We need a piece that surrounds a motor's circuit board and houses its eight leads beside the spinning rotor. Heights in mm from the flange face it lies on.

The flange is 42 across with a 27 boss, and has a hole 2 across and 1.5 deep at radius 16.5, on the lead side's centreline. The board, 39.4 across, hangs on its own pins from 1.7 to 2.5; its tab, 14.4 wide, reaches radius 24.1. The leads are soldered into the tab and leave rearward. Thixotropic epoxy, which hardly flows once at rest, is poured round them to height 10 and must not run on from the tab under the rest of the board. A separate guide closes the rotor side: it slides in from the rear to height 10.8, on two tongues 1 thick at radius 21.7 to 22.7, 16.2 across their tips.

The rotor is 40.5 across and starts at height 4. Stay within 42 across, or radius 28 over 20 mm at the leads. The flange may reach 80 °C. 3,000 a year.

Ring and lead cover form one shape with fine grooves, and it must insulate at 80 °C, so it is moulded in PBT-GF30 V0. All walls have 0.6° of draft and the piece parts on its flat seat.

The ring is 3.3 high, which covers the board's edge and stops 0.7 short of the rotor. Its bore of 27.2 centres on the boss, and a 1.9 peg, 0.9 long, clocks it. The peg leaves 0.6 free in its hole, room for the gate's scar.

A ledge 1 wide, and 1.9 at the tab, rises to 0.4 below the board. That narrow gap dams the thixotropic resin under the tab without touching the board, whose pins alone must set its height. A runny resin would creep through it.

The cover is 18 wide, reaches radius 25.4 and stands 10.8 high. Its chamber is 15 wide at the open end, and its outer wall tapers from about 1.0 to 0.8. Grooves 0.7 deep in the side walls take the tongues with 0.1 play.

The part in FreeCAD (millimetres):

```python
"""Carrier.

z runs rearward from the motor's mounting face, so the flange face that the carrier lies on is at z = 2.5; +x runs through the middle of the lead cover.
"""

import math
import FreeCAD as App
import Part
from FreeCAD import Vector

DRAFT = 0.6  # degrees, on the mouldings
FLANGE_D = 42
FLANGE_T = 2.5
BOSS_D = 27  # holds the threads, centres the carrier and spreads the winding's heat
PEG_AT = 16.5
PEG_HOLE_D = 2
CORE_Z = 8.35  # keeps the coils clear of the boss and the Hall latches
CAP_H = 2
PIN_COLLAR_L = 1.35  # the board's stand-off; the coil's end is wrapped on it
RING_TOP = 5.8
RING_BORE = 40
CARRIER_FLOOR = 0.9
CARRIER_BORE = BOSS_D + 0.2
LEDGE_W = 1  # dams the potting under the board's tab
LEDGE_GAP = 0.4  # the board hangs on its pins, clear of the carrier
PEG_D = PEG_HOLE_D - 0.1
PEG_H = 0.9  # leaves room in its hole for the gate's scar
PEG_TAPER = 3
MOULD_R = 0.3  # both edges of the ring's floor
COVER_W = 18
COVER_R = 25.4
COVER_INNER_R = 20.8
COVER_TOP = 13.3
COVER_WALL = 1.05
CHAMBER_W = 15  # at its open end
GUIDE_WALL = 0.9
GUIDE_PLAY = 0.1
TONGUE_T = 1  # runs in a groove of the cover's side wall
TONGUE_DEPTH = 0.7
BOARD_T = 0.8
BOARD_Z = CORE_Z - CAP_H - PIN_COLLAR_L - BOARD_T


def lean(height):
    """How far a drafted wall leans over that height."""
    return height * math.tan(math.radians(DRAFT))


def polygon_face(points):
    """The flat face inside a closed polygon."""
    return Part.Face(Part.makePolygon(points + points[:1]))


def ring_piece(z0, z1, inner, outer, width, draft=DRAFT):
    """A piece of ring on +x between two parallel sides. It has these sizes at z0 and shrinks by the draft toward z1."""
    less = abs(z1 - z0) * math.tan(math.radians(draft))
    # half a turn from -y to +y, so that no seam crosses the piece
    profile = polygon_face([Vector(0, -r, z) for r, z in (
        (inner, z0), (outer, z0), (outer - less, z1), (inner + less, z1))])
    ring = profile.revolve(Vector(0, 0, 0), Vector(0, 0, 1), 180)
    sides = polygon_face([Vector(0, y, z) for y, z in (
        (-width / 2, z0), (width / 2, z0), (width / 2 - less, z1), (less - width / 2, z1))])
    return ring.common(sides.extrude(Vector(outer + 1, 0, 0)))


def chamber(bottom, inner):
    """The room in the lead cover, from its open end down to `bottom` and in to the radius `inner`."""
    outer = COVER_R - COVER_WALL + lean(COVER_TOP - FLANGE_T - CARRIER_FLOOR)
    return ring_piece(COVER_TOP, bottom, inner, outer, CHAMBER_W)


def tongue(bottom, play):
    """The band that forms the lead guide's two tongues; with play, their grooves."""
    inner = COVER_INNER_R + GUIDE_WALL
    return ring_piece(COVER_TOP, bottom, inner - play, inner + TONGUE_T + play, CHAMBER_W + 2 * (TONGUE_DEPTH - GUIDE_PLAY + play))


floor, ledge, bore, wall = FLANGE_T + CARRIER_FLOOR, BOARD_Z - LEDGE_GAP, CARRIER_BORE / 2, RING_BORE / 2

# ring, ledge and floor
section = polygon_face([Vector(r, 0, z) for r, z in (
    (bore, FLANGE_T), (FLANGE_D / 2, FLANGE_T), (FLANGE_D / 2 - lean(RING_TOP - FLANGE_T), RING_TOP),
    (wall + lean(RING_TOP - ledge), RING_TOP), (wall, ledge),
    (wall - LEDGE_W, ledge), (wall - LEDGE_W - lean(ledge - floor), floor), (bore + lean(CARRIER_FLOOR), floor))])
carrier = section.revolve(Vector(0, 0, 0), Vector(0, 0, 1), 360)
carrier = carrier.makeFillet(MOULD_R, [e for e in carrier.Edges if abs(e.CenterOfMass.z - floor) < 1e-6])

# lead cover; its chamber opens into the ring for the board's tab, and two grooves take the lead guide
cover = ring_piece(FLANGE_T, COVER_TOP, COVER_INNER_R - lean(COVER_TOP - FLANGE_T), COVER_R, COVER_W)
carrier = carrier.fuse(cover).removeSplitter()
opening = ring_piece(COVER_TOP, ledge, wall - 2 * LEDGE_W, COVER_R - 2 * COVER_WALL, CHAMBER_W)
carrier = carrier.cut(opening).removeSplitter()
carrier = carrier.cut(chamber(floor, COVER_INNER_R)).removeSplitter()
carrier = carrier.cut(tongue(floor, GUIDE_PLAY)).removeSplitter()

# clocking peg
peg = Part.makeCone(PEG_D / 2, PEG_D / 2 - PEG_H * math.tan(math.radians(PEG_TAPER)), PEG_H,
                    Vector(PEG_AT, 0, FLANGE_T), Vector(0, 0, -1))
carrier = carrier.fuse(peg).removeSplitter()

result = carrier
Part.show(result)
```
